The rear of a servo motor ends in an encoder that needs a protective cover, removable in the field. Datum: axis at the plane where the cover meets the encoder's base, z toward the motor, y up.

- Base: spigot 74.96 mm across, 5 mm long, with an O-ring; M3 threads at (29, 36) and every quarter turn.
- Contents: a 67 mm board and looped leads, which reach z = -27.1.
- Signal receptacle, pointing up: base 21 mm square seated through a gasket at y = 44.5, centre x = -9, z = -11. M2.5 screws on a 15 mm square; its body below is 11 mm across and 7 mm deep.
- The O-ring holds the cover firmly, so a technician needs somewhere to start it with a blade.
- May reach 50 mm behind the datum. IP67, workshop knocks, 20,000 a year.

A cup with one side opening can leave a pressure die with a single slide, so I cast it in A380. The cup is about 80 mm across and 30.5 mm long, with 1.5° of draft. Its side walls are 3 mm thick and its end 2.4 mm, which leaves 1 mm behind the looped leads.

The mouth is turned to 75 mm for the O-ring, with a chamfer to lead it in. A 7 mm thick foot with cut corners carries the four M3 screws outside the seal.

A flat pad, 22 mm wide, rises from the cup to y = 44.5 and is milled for the receptacle's gasket. Its M2.5 holes are blind and do not open into the encoder. The slide forms the opening for the receptacle's body.

Two notches, 1.5 mm deep, lie opposite each other in the foot's mating face. A blade there lifts the cover evenly. The outside is painted dark grey.

The part in CadQuery (millimetres):

```python
"""Encoder cover."""

import math
import cadquery as cq

FRONT_L, FRAME_L, REAR_L, BASE_L, CUP_L = 17.5, 68, 27, 7.5, 30.5
FRAME_Z = -FRONT_L
REAR_Z = FRAME_Z - FRAME_L
BASE_Z = REAR_Z - REAR_L
CUP_Z = BASE_Z - BASE_L
STOCK = 0.6
DRAFT = 1
PITCH = {2.5: 0.45, 3: 0.5, 4: 0.7, 5: 0.8}
CLEAR = {2.5: 2.9, 3: 3.4, 4: 4.5, 5: 5.5}
DRILL_POINT, MOUTH = 140, 0.3
SIGNAL_TAP = (2.5, 4.5, 5.4)
FOOT_CORNER = ((41, 25), (36, 36), (31, 41))
CUP_SCREW_AT = (29, 36)
PRY_AT, PRY_D, PRY_DEPTH = (40, 29), 8, 1.5  # two notches for a blade, to lift the cover off its O-ring
CUP_D, CUP_FOOT_T, CUP_R, CUP_WALL, CUP_DRAFT = 80, 7, 6, 2.4, 1.5
CUP_BORE = 75
CUP_SPIGOT_L = 5
SIGNAL_X, SIGNAL_Z, SIGNAL_Y, SIGNAL_PAD, SIGNAL_HOLE_D = -9, -131, 44.5, 22, 13
SIGNAL_HOLES = 15


def spun(point, angle):
    (x, y), a = point, math.radians(angle)
    return (x * math.cos(a) - y * math.sin(a), x * math.sin(a) + y * math.cos(a))


def ring_of(point, count, start=0):
    return [spun(point, start + 360 * k / count) for k in range(count)]


def square_of(side):
    return ring_of((side / 2, side / 2), 4)


def slope(angle):
    return math.tan(math.radians(angle))


CUP_SCREWS = ring_of(CUP_SCREW_AT, 4)
SIGNAL_SCREWS = [(SIGNAL_X + x, SIGNAL_Z - CUP_Z + z) for x, z in square_of(SIGNAL_HOLES)]


def facing_back(z, x=0, y=0):
    return cq.Workplane(cq.Plane((x, y, z), (1, 0, 0), (0, 0, -1)))


def facing_up(y, x=0, z=0):
    """A plane on top of a housing piece; its second coordinate runs toward -z."""
    return cq.Workplane(cq.Plane((x, y, z), (1, 0, 0), (0, 1, 0)))


def turned(points):
    """A closed outline of (radius, z), revolved about Z."""
    return cq.Workplane("XZ").polyline(points).close().revolve(360, (0, 0, 0), (0, 1, 0))


def drafted(d, tip, root, draft, radius=0):
    """A cast boss or core pin: diameter d at z = tip, growing toward z = root, with a radius at the tip."""
    wide = d / 2 + abs(root - tip) * slope(draft)
    pin = turned([(0, tip), (d / 2, tip), (wide, root), (0, root)])
    return pin.edges("<Z").fillet(radius) if radius else pin


def tapped(size, deep, drilled):
    """A tapped hole from z = 0 down, with a chamfered mouth and the drill's point."""
    wide, core = size / 2, (size - PITCH[size]) / 2
    return turned([
        (0, 0),
        (wide + MOUTH, 0),
        (wide, -MOUTH),
        (wide, -deep),
        (core, -deep),
        (core, -drilled),
        (0, -drilled - core / slope(DRILL_POINT / 2)),
    ])


def foot_outline():
    """The encoder's foot: a square whose corners are cut round the four screws."""
    corners = [spun(p, 90 * k) for k in range(4) for p in FOOT_CORNER]
    points = [(x, -y) for x, y in corners][::-1]
    return cq.Sketch().polygon([*points, points[0]]).vertices().fillet(2)


CUP_MOUTH = [(CUP_BORE / 2 + MOUTH, 0), (CUP_BORE / 2, -0.8), (CUP_BORE / 2, -CUP_SPIGOT_L - 0.5), (CUP_BORE / 2 - 1, -CUP_SPIGOT_L - 1.5)]


def signal_pin():
    """The slide that cores the signal receptacle's hole."""
    pin = drafted(SIGNAL_HOLE_D - 1, -16, 2, 2)
    return pin.rotate((0, 0, 0), (1, 0, 0), -90).translate((SIGNAL_X, SIGNAL_Y, SIGNAL_Z - CUP_Z))


def cast_encoder_cover():
    """As it leaves the die, which parts at the mouth."""
    end_d = CUP_D - 2 * (CUP_L - CUP_FOOT_T) * slope(CUP_DRAFT)
    inside_d = CUP_BORE - STOCK - 2 * (CUP_L - CUP_WALL) * slope(CUP_DRAFT)
    foot = facing_back(STOCK).placeSketch(foot_outline()).extrude(CUP_FOOT_T + STOCK, taper=DRAFT)
    pad = (
        facing_back(STOCK, SIGNAL_X, SIGNAL_Y + STOCK + 0.3 - SIGNAL_PAD / 2)
        .placeSketch(cq.Sketch().rect(SIGNAL_PAD + 0.8, SIGNAL_PAD).vertices().fillet(1))
        .extrude(SIGNAL_PAD + STOCK, taper=DRAFT)
    )
    return (
        foot
        .union(drafted(end_d, -CUP_L, 0, CUP_DRAFT, radius=CUP_R))
        .union(pad)
        .cut(drafted(inside_d, CUP_WALL - CUP_L, 1, CUP_DRAFT, radius=CUP_R - CUP_WALL))
        .cut(signal_pin())
    )


# the mouth and the signal pad are faced flat
faced = (
    cq.Workplane("XY")
    .box(100, 50 + SIGNAL_Y, 40, centered=(True, False, False))
    .translate((0, -50, -40))
)
screw_holes = cq.Workplane("XY").pushPoints(CUP_SCREWS).circle(CLEAR[3] / 2).extrude(-1.5 * CUP_FOOT_T)
notches = cq.Workplane("XY").pushPoints(ring_of(PRY_AT, 2)).circle(PRY_D / 2).extrude(-PRY_DEPTH)
tap = tapped(*SIGNAL_TAP).val()
signal_taps = (
    facing_up(SIGNAL_Y)
    .pushPoints([(x, -z) for x, z in SIGNAL_SCREWS])
    .eachpoint(lambda loc: tap.moved(loc), useLocalCoordinates=True)
)

cover = (
    cast_encoder_cover()
    .intersect(faced)
    .cut(turned([(0, 0), *CUP_MOUTH, (0, CUP_MOUTH[-1][1])]))
    .cut(screw_holes)
    .cut(notches)
    .cut(signal_taps)
)

result = cover
```
